- A target on a sliding gripper jaw; an inductive switch beside its path reports the jaw's position.
- Jaw: flat aluminium top with a T-slot along the travel, 5 mm wide at the mouth, 10 mm wide below a 3 mm lip. M3 slot nuts fit it.
- Switch: 12 mm across, rated for 4 mm on steel. Its axis is 18 mm above the jaw's top, and its face is 7 mm to the side of the slot's centre line.
- The target must be set anywhere along the slot, stay square to the switch, and not turn when it is tightened.
- Nothing limits it upward. It must never touch the switch.
- Motion: 53 mm at 75 mm/s, with hard stops at both ends.
- Needed: 20 a year.

An inductive switch sees aluminium at only about 0.4 of its rated distance, here 1.6 mm, so the flag is mild steel. It is a milled block, 9 mm thick, whose face stands 4.5 mm from the slot's centre. That leaves a gap of 2.5 mm, inside the 4 mm range with room for play.

The switch's face spans 12 to 24 mm above the jaw, so the block is 24 mm high. It is 13 mm long and covers the full 12 mm of the face.

A tongue underneath, 4.8 mm wide and 1.5 mm deep, drops into the 5 mm slot. It keeps the block square and stops it from turning, so a single M3 screw is enough. The screw passes down through a 3.4 mm hole into the slot nut. Loosened, the flag slides to its switching point.

CAD program (build123d, mm):

```python
"""Switch flag."""

import math
from typing import NamedTuple
from build123d import *

LEAD = 0.5  # chamfer at each bore, seat and shaft end
DOWEL_PLAY, DOWEL_FLOAT = 0.04, 1  # by which the slot for a pair's second dowel is wider and longer than the dowel
FLAG_L, FLAG_W, FLAG_H, FLAG_TONGUE = 13, 9, 24, (4.8, 1.5)
WAYS = {"+X": (1, 0, 0), "-X": (-1, 0, 0), "+Y": (0, 1, 0), "-Y": (0, -1, 0), "+Z": (0, 0, 1), "-Z": (0, 0, -1)}
CLEARANCE = {3: 3.4, 4: 4.5, 5: 5.5, 6: 6.6, 8: 9, 10: 11, 12: 13.5}
HEADS = {3: (5.5, 2.5), 4: (7, 3), 5: (8.5, 4), 6: (10, 5), 8: (13, 6), 10: (16, 8), 12: (18, 10)}  # ISO 4762: head, key
POINT = math.tan(math.radians(20))  # a 140 degree drill


class Bore(NamedTuple):
    """One kind of hole: drilled, tapped, reamed, or bored to a flat floor. step is a counterbore, mouth a countersink, slot the depth of a second dowel's slot."""
    kind: str
    d: float
    depth: float
    through: bool = False
    pitch: float = 0
    step: tuple = ()
    mouth: float = 0
    slot: float = 0

    @property
    def pilot(self):
        """The drill's diameter, and the depth of that diameter."""
        if self.kind == "tapped":
            return round(self.d - self.pitch + 0.01, 1), self.depth + 3 * self.pitch
        if self.kind == "reamed":
            return (round(self.d - 0.2, 1) if self.d <= 13 else math.floor(self.d * 4 - 1) / 4), self.depth + 1
        return self.d, self.depth


def cleared(size, thickness, sunk=False):
    return Bore("drilled", CLEARANCE[size], thickness, True, step=(HEADS[size][0] + 1, size + 0.5) if sunk else ())


def facing(way, x=0, y=0, z=0):
    """A place whose z points that way."""
    return Plane((x, y, z), x_dir=(0, 1, 0) if "X" in way else (1, 0, 0), z_dir=WAYS[way]).location


def outline(corners, plane=Plane.XY):
    """A sketch through the corners (u, v); a third number rounds that corner."""
    with BuildSketch(plane) as sketch:
        with BuildLine():
            Polyline([c[:2] for c in corners], close=True)
        make_face()
        for u, v, radius in (c for c in corners if len(c) > 2):
            fillet(sketch.vertices().sort_by_distance((u, v, 0))[0], radius)
    return sketch.sketch


def turned(profile):
    """The solid that the half section (radius, z) sweeps about z."""
    with BuildPart() as part:
        revolve(outline(profile, Plane.XZ), Axis.Z)
    return part.part


def hole_shape(bore):
    r, (drill, deep) = bore.d / 2, bore.pilot
    if bore.step:
        mouth = [(bore.step[0] / 2, 0), (bore.step[0] / 2, -bore.step[1]), (r, -bore.step[1])]
    else:
        mouth = [(bore.mouth / 2, 0), (r, r - bore.mouth / 2)] if bore.mouth else [(r, 0)]
    if bore.through or bore.kind == "bored":
        floor = [(0, -bore.depth)]
    else:
        floor = [(drill / 2, -bore.depth), (drill / 2, -deep)] * (drill < bore.d) + [(0, -deep - POINT * drill / 2)]
    return turned([(0, 0), *mouth, (r, -bore.depth), *floor])


def dowel_slot_outline(d):
    with BuildSketch() as sketch:
        SlotOverall(d + DOWEL_FLOAT, d + DOWEL_PLAY)
    return sketch.sketch


def dowel_slot_place(way, first, second):
    """The slot's mouth: its x points at the first dowel, and its z into the piece."""
    return Plane(second, x_dir=Vector(first) - Vector(second), z_dir=-Vector(WAYS[way])).location


def holes(table):
    """Cuts each row (the face's outward way, the kind of hole, its mouths) from the part being built."""
    for way, bore, mouths in table:
        if bore.slot:
            slot = chamfered_cut(dowel_slot_outline(bore.d), bore.slot)
            with Locations(dowel_slot_place(way, *mouths)):
                add(slot, mode=Mode.SUBTRACT)
            mouths = mouths[:1]
        shape = hole_shape(bore)
        with Locations(*[facing(way, *p) for p in mouths]):
            add(shape, mode=Mode.SUBTRACT)


def block(x0, x1, y0, y1, z0, z1, mode=Mode.ADD):
    with Locations((x0, y0, z0)):
        Box(x1 - x0, y1 - y0, z1 - z0, align=Align.MIN, mode=mode)


def chamfered_cut(section, depth):
    """What a pocket of that section takes away, from its chamfered mouth on z = 0 upward."""
    with BuildPart() as part:
        extrude(section, depth, dir=(0, 0, 1))
        extrude(offset(section, LEAD, kind=Kind.INTERSECTION, mode=Mode.PRIVATE), LEAD, dir=(0, 0, 1), taper=45)
    return part.part


FLAG_HOLES = [("+Z", cleared(3, FLAG_H + FLAG_TONGUE[1]), [(0, 0, FLAG_H)])]

with BuildPart() as part:
    block(-FLAG_L / 2, FLAG_L / 2, -FLAG_W / 2, FLAG_W / 2, 0, FLAG_H)
    block(-FLAG_L / 2, FLAG_L / 2, -FLAG_TONGUE[0] / 2, FLAG_TONGUE[0] / 2, -FLAG_TONGUE[1], 0)
    holes(FLAG_HOLES)

result = part.part
```
